The operator sets and connects a plasma cutter at this panel, standing over a case only 353 mm high. Datum: middle of the case's front lower edge; y sideways, z up. The case is 236 mm wide, and its 1.2 mm walls lie outside your part. They follow a front that is upright to z = 226 and may lean back 14 degrees above.

Down the side at y = 77 come three M20 sockets, at z = 95, 147 and 199, with 4 mm keys, as leads are twisted in; an M10 terminal goes at z = 54. The controls are a knob, two lamps with M10 necks and two M6 switches. A 120 x 90 mm circuit board, with fixings 110 x 80 mm apart, stands behind.

Cooling air leaves here, drawn in through 5,600 mm² at the rear. The floor tray, 30 mm high, takes screws at (±100, 19). The roof's two screws come down 46 mm behind the front, at y = ±70. The side walls' screws go in 27 mm behind it, at z = 140 on the side away from the sockets, and at z = 60 and 200 on the sockets' side. An M4 stud earths the panel. No 12.5 mm probe may enter. One per machine, 3,000 a year.

Someone looking down on a low case reads a sloping face better, so the panel bends back by 14 degrees at z = 226. Controls and circuit board go on the slope, sockets on the upright part, where the leads hang free.

It is 1.2 mm steel sheet, laser-cut, folded and powder coated. A 22 mm flange at the top takes the roof's screws. Side flanges 40 mm deep run from z = 31 to 222, above the tray and below the knee, so they don't hinder its bend.

The outlet has 38 slots of 55 x 5 mm beside the sockets, about 10,200 mm². That is nearly twice the inlet, so the front doesn't throttle the fan, and 5 mm keeps the probe out.

The socket holes are 20.4 mm with a notch for the key, which takes the twist when a lead is locked. The board hangs on four press-in standoffs in 4.2 mm holes.

CAD program (FreeCAD, mm):

```python
"""Front panel. The origin is the middle of the case's rear lower edge, and x runs forward: the brief's datum lies at x = 477."""

from math import radians, tan
import FreeCAD as App
import Part
from FreeCAD import Vector

SIDES = (-1, 1)
SLOPE = 14
LEAN = tan(radians(SLOPE))
SHEET = 1.2
SHEET_R = 1.5
CASE_L = 477
CASE_W = 236
CASE_H = 353
CASE_KNEE = 226
BASE_T, BASE_H, HALF = 2, 30, CASE_W / 2 - SHEET
COVER_SCREWS, PANEL_SCREWS = [(29, 274), (238, 16), (450, 140)], [(y, 19) for y in (-100, 100)]
TOP_SCREWS = [(431, y) for y in (-70, 70)]
SIDE_SCREWS = {"front": [(450, z) for z in (60, 200)]}
SINK = Vector(192, -36, BASE_T + 2)
FAN_AT = (SINK.y, 95)
AIR_AT = (77, 199)
WORK_AT = (77, 95)
TRIGGER_AT = (77, 147)
PILOT_AT = (77, 54)
SOCKET_KEY = (25, 4)
POT_AT, LAMPS_AT, SWITCHES_AT = (68, 62), [(y, 104) for y in (50, 86)], [(y, 22) for y in (50, 86)]
BOARD_AT = (-40, 66)
BOARD_HOLES = (110, 80)

BOARD_SCREWS = [(a * BOARD_HOLES[0] / 2, b * BOARD_HOLES[1] / 2) for a in SIDES for b in SIDES]
BONDS = {"Front panel": (-60, 212)}  # earth studs
PILOT, CLEAR, SMALL_HOLE, LARGE_HOLE = 3.3, 4.6, 10.3, 20.4  # for tapping screws ST4.2, and for necks M10 and M20


def make_plane(origin, x_dir, normal):
    return App.Placement(origin, App.Rotation(x_dir, normal.cross(x_dir), normal, "ZXY"))


FRONT = make_plane(Vector(CASE_L, 0, 0), Vector(0, 1, 0), Vector(1, 0, 0))
# The sloping panel, measured up from its knee
SLOPING = make_plane(Vector(CASE_L, 0, CASE_KNEE), Vector(0, 1, 0), Vector(1, 0, LEAN))
TOP = make_plane(Vector(0, 0, CASE_H - SHEET), Vector(1, 0, 0), Vector(0, 0, 1))


def place(plane, shapes):
    group = Part.Compound(shapes)
    group.Placement = plane
    return group


def punch(plane, places, d):
    return place(plane, [Part.makeCylinder(d / 2, 8, Vector(x, y, -4)) for x, y in places])


def keyed_holes(plane, places):
    """For sockets that are twisted in use: a notch takes the key on the neck."""
    length, width = SOCKET_KEY[0] / 2 + 0.3, SOCKET_KEY[1] + 0.3
    notches = place(plane, [Part.makeBox(length, width, 8, Vector(x, y - width / 2, -4)) for x, y in places])
    return punch(plane, places, LARGE_HOLE).fuse(notches)


def vents(plane, at, length, rows, columns):
    r, z = 5 / 2, -(SHEET + 1)
    s = length / 2 - r
    outline = Part.Wire([
        Part.LineSegment(Vector(-s, -r, z), Vector(s, -r, z)).toShape(),
        Part.Arc(Vector(s, -r, z), Vector(s + r, 0, z), Vector(s, r, z)).toShape(),
        Part.LineSegment(Vector(s, r, z), Vector(-s, r, z)).toShape(),
        Part.Arc(Vector(-s, r, z), Vector(-s - r, 0, z), Vector(-s, -r, z)).toShape(),
    ])
    slot = Part.Face(outline).extrude(Vector(0, 0, 2 * (SHEET + 1)))
    return place(plane, [
        slot.translated(Vector(
            at[0] + (i - (columns - 1) / 2) * (length + 5),
            at[1] + (j - (rows - 1) / 2) * 8,
            0,
        ))
        for i in range(columns)
        for j in range(rows)
    ])


t = SHEET
mid, top = CASE_L - t / 2, CASE_H - 1.5 * t
bend = CASE_KNEE - t / 2 * tan(radians(SLOPE / 2))
crest = mid - (top - bend) * LEAN
lip = crest - 22


def panel_body(depth, width):
    """The space behind the panel, so far in from its outer face."""
    x, z = CASE_L - depth, CASE_H - t - depth
    z_knee = CASE_KNEE - depth * tan(radians(SLOPE / 2))
    points = [(x, 2), (x, z_knee), (x - (z - z_knee) * LEAN, z), (lip, z), (lip, 2), (x, 2)]
    outline = Part.makePolygon([Vector(px, -width / 2, pz) for px, pz in points])
    body = Part.Face(outline).extrude(Vector(0, width, 0))
    bends = [
        e for e in body.Edges
        if e.BoundBox.YLength > 1 and e.BoundBox.XMin > lip + 1 and e.BoundBox.ZMin > 3
    ]
    return body.makeFillet(SHEET_R + t - depth, bends)


def flange_body(depth):
    """The space between the side flanges, so far in from their outer faces."""
    body = Part.makeBox(
        40 - depth, 2 * (HALF - depth), CASE_KNEE - BASE_H - 5,
        Vector(CASE_L - 40, depth - HALF, BASE_H + 1),
    )
    bends = [e for e in body.Edges if e.BoundBox.ZLength > 1 and e.BoundBox.XMin > CASE_L - 39]
    return body.makeFillet(SHEET_R + t - depth, bends)


width = 2 * (HALF - t - SHEET_R)
panel = panel_body(0, width).cut(panel_body(t, width))
side_flanges = flange_body(0).cut(flange_body(t))

p = panel.fuse(side_flanges).removeSplitter()
p = p.cut(vents(FRONT, (FAN_AT[0] - 4, 125), 55, 19, 2))  # every bare terminal lies over 50 mm from a slot
p = p.cut(punch(FRONT, PANEL_SCREWS, CLEAR))
p = p.cut(keyed_holes(FRONT, [AIR_AT, WORK_AT, TRIGGER_AT]))
p = p.cut(punch(FRONT, [PILOT_AT], SMALL_HOLE))
p = p.cut(punch(SLOPING, [POT_AT, *LAMPS_AT], SMALL_HOLE))
p = p.cut(punch(SLOPING, SWITCHES_AT, 6.3))
p = p.cut(punch(TOP, TOP_SCREWS, PILOT))
p = p.cut(punch(SLOPING, [(BOARD_AT[0] + y, BOARD_AT[1] + up) for y, up in BOARD_SCREWS], 4.2))
for s, points in zip(SIDES, (COVER_SCREWS[2:], SIDE_SCREWS["front"])):
    side = make_plane(Vector(0, s * HALF, 0), Vector(1, 0, 0), Vector(0, -1, 0))
    p = p.cut(punch(side, points, PILOT))
p = p.cut(punch(FRONT, [BONDS["Front panel"]], 4))

result = p.removeSplitter()
Part.show(result)
```
